Below the main cover of a gantry drive, a belt pulley still hangs in the open. This part encloses it. Datum: the pulley's axis (y and z = 0) and the outer face of the plate that carries it (x = 0, outward positive).

- Pulley and belt: radius 49 mm, x = 28 to 50, turning at 300 rpm.
- The plate is 140 mm wide and reaches down to z = −70. Two arms, from z = −42 to 10, reach out to y = ±148.
- The motor above reaches x = 177 and down to z = 52. Its mounting plate, 140 mm wide, stands at x = 55 to 63 and reaches down to z = 47.
- The cover's floor has its underside at z = 79.4. Its opening is 267 mm wide and runs from x = 1 to 183.5.
- On the right-hand drive, cables rise from below near x = 87, within 50 mm of the middle, and pass the motor on one side. On the left-hand drive they come from above, on its other side. Both drives take the same box.
- Cover and box are pushed on together from outside, after the cables are in.
- End buffers meet the plate at y = ±148 and may be squashed by 10 mm. Keep out of their way.
- Nothing below z = −100.
- 300 a year, in wood dust.

The box needs an outer face, two sides and a floor, but no top: the cover closes that. It has no back either, so that it can pass the cables. The plate closes only part of the back: above and below its arms, gaps about 64 mm wide stay open on both sides. All four walls come from one blank of 1.5 mm DC01, laser-cut and folded, then welded under the cover's floor.

The sides stand at y = ±135. That puts them under the edges of the cover's opening and leaves 13 mm to the buffers, or 3 mm once one is squashed. It also leaves room for the cables beside the motor. The face is at x = 185, with 6.5 mm from its inside to the motor's end. The floor is at z = −85.6, about 35 mm below the belt.

The box slides on over cables that are already in place. Its floor therefore has a slot 110 mm wide, open toward the plate and reaching to x = 112. The back edges stop 1 mm short of the plate.

The box alone does not keep hands from the belt. The slot leaves an opening of 110 × 111 mm only 35 mm below it, and the gaps in the back lead to it too. The belt therefore needs a guard of its own inside the box, which is asked of the plate's designer: 1.5 mm sheet screwed to the plate, 140 mm wide outside and half-round below, all round pulley and belt, and over the motor's pulley too. Below the motor's mounting plate it is closed in front, with its inside at x = 60, 2 mm clear of the screw in the pulley's end. This front stops 3 mm short of the mounting plate, which moves 2.5 mm either way to tension the belt. No gap in the guard may exceed 6 mm.

The guard reaches down to z = −70, 14 mm above the box's floor, so the box slides on past it. The belt must not run until the guard is on.

The model, in OpenSCAD:

```openscad
// Pulley box. Hangs under the drive cover, round the large pulley.
// Here the plate's outer face is at x = 35 and the pulley's axis at z = -89.4.

$fn = 96;
eps = 0.01;

SKIN = 1.5;  // sheet of the covers; an inner bend radius is one thickness
NECK = 1.5;  // corner relief behind a bend of a folded box

TROUGH_X = [971, 1063];
TROUGH_MID = (TROUGH_X[0] + TROUGH_X[1]) / 2;
UPRIGHT_X = 895;
COVER_UNDER = -10;
BOX_X = [36, 220];
BOX_HALF = 135;
BOX_UNDER = -175;

t = SKIN;
inner = BOX_X[0];
x = BOX_X[1];
back = 2 * SKIN;
w = BOX_HALF - back;
low = BOX_UNDER + back;
top = COVER_UNDER;
root = x - back - NECK;

function arc(r, from, to, steps = $fn / 4) =
    [for (i = [0 : steps]) let (a = from + (to - from) * i / steps) r * [cos(a), sin(a)]];

// A quarter bend about the z axis, from the face at +x to the flange at +y, with its relief neck.
module fold(length) {
    linear_extrude(length)
        polygon(concat(
            [[2 * t, -eps]],
            arc(2 * t, 0, 90),
            [[-NECK - eps, 2 * t], [-NECK - eps, t]],
            arc(t, 90, 0),
            [[t, -eps]]
        ));
}

module face() {
    translate([x - t, -w, low])
        cube([t, 2 * w, top - low]);
}

module side() {
    translate([x - back, w, low + 0.3])
        fold(top - low - 0.3);
    translate([inner, BOX_HALF - t, BOX_UNDER])
        cube([root - inner, t, top - BOX_UNDER]);
}

module floor_panel() {
    half = BOX_HALF - t - 0.2;
    difference() {
        translate([inner, -half, BOX_UNDER])
            cube([root - inner, 2 * half, t]);
        cable_opening();
    }
    translate([x - back, 0.3 - w, low])
        rotate([-90, 0, 0])
            fold(2 * (w - 0.3));
}

// open, so that it slides over the cables
module cable_opening() {
    start = inner - 20;
    end = TROUGH_MID - UPRIGHT_X + 25;
    reach = 55;
    radius = 15;
    translate([0, 0, BOX_UNDER - eps])
        linear_extrude(t + 2 * eps)
            offset(r = radius)
                translate([start + radius, -reach + radius])
                    square([end - start - 2 * radius, 2 * (reach - radius)]);
}

union() {
    face();
    side();
    mirror([0, 1, 0]) side();
    floor_panel();
}
```
